This part carries the battery of a driverless tow vehicle and closes its underside, 35 mm above an indoor floor. Measured back from the rear face of a 6 mm bulkhead and sideways from the centre line, it fills the bay to a 4 mm cross plate at 396 mm and to side walls at 215 mm on either side, and joins all four. The 23 kg battery covers 2 to 262 mm, 140 mm to each side; count its weight double for floor joints. Two hold-down straps pull on M6 screws at 77 and 187 mm, 166 mm to each side. A stop behind the battery stands on a foot 6 mm thick and 40 mm wide, from 264 to 270 mm on the centre line. The part also shares a 1000 N pull from the tail with the side walls. We need 200 a year.

The battery's doubled weight is 450 N. I count only the 260 mm of plate under it, as a strip across the 430 mm between the side walls. It sees 450 × (430 / 4 - 280 / 8) = 33 N m, and at 4 mm thick it bends at about 47 MPa. The tail's pull adds under 1 MPa. Strength is therefore no issue in S355, and 4 mm also gives the strap screws four turns of M6 thread, so no nuts are needed underneath.

The part is one flat laser-cut plate with nothing to bend. Two 40 mm tabs on each end pass through the bulkhead and the cross plate. They set its height and position before it is welded, and end flush with the far faces. A slot with 0.25 mm of play takes the foot of the battery stop, which places the stop without measuring. The four strap holes are tapped, and the plate is coated together with the welded frame.

The model, in CadQuery:

```python
"""Battery floor.

x runs back from the vehicle's nose, so the bulkhead's rear face lies at x = 658; y = 0 is the centre line, and z = 0 the plate's underside.
"""

import cadquery as cq

SIDES = (-1, 1)  # left, right

HALF = 218
SKIN = 3
AXLE_X = 508
THIN = 4
WALL = 6
FRAME_Y = HALF - SKIN
BAY = 288
BULKHEADS = (AXLE_X - BAY / 2 - WALL, AXLE_X + BAY / 2, 1054)  # front faces
TAB = 40
TAB_PLAY = 0.25
TAB_Y = 100
BATTERY = (260, 280, 215)
BATTERY_X = 790
STOP_X = BATTERY_X + BATTERY[0] / 2 + 2
STRAPS_X = (BATTERY_X - 55, BATTERY_X + 55)
STRAP_SCREW_Y = BATTERY[1] / 2 + 26


def tabs(x, t, y=TAB_Y):
    """Two tabs on the edge of a level plate, t thick, between the bounds x."""
    return (
        cq.Workplane("XY")
        .pushPoints([((x[0] + x[1]) / 2, s * y) for s in SIDES])
        .rect(x[1] - x[0], TAB)
        .extrude(t)
    )


floor = (
    cq.Workplane("XY", origin=(BULKHEADS[1] + WALL, 0, 0))
    .box(BULKHEADS[2] - BULKHEADS[1] - WALL, 2 * FRAME_Y, THIN, centered=(False, True, False))
    .union(tabs((BULKHEADS[1], BULKHEADS[2] + THIN), THIN))
)
floor = (
    floor.faces(">Z")
    .workplane(origin=(0, 0, THIN))
    .pushPoints([(x, s * STRAP_SCREW_Y) for x in STRAPS_X for s in SIDES])
    .hole(6)
)
floor = floor.cut(
    cq.Workplane("XY")
    .center(STOP_X + WALL / 2, 0)
    .rect(WALL + TAB_PLAY, TAB + TAB_PLAY)
    .extrude(THIN)
)

result = floor
```
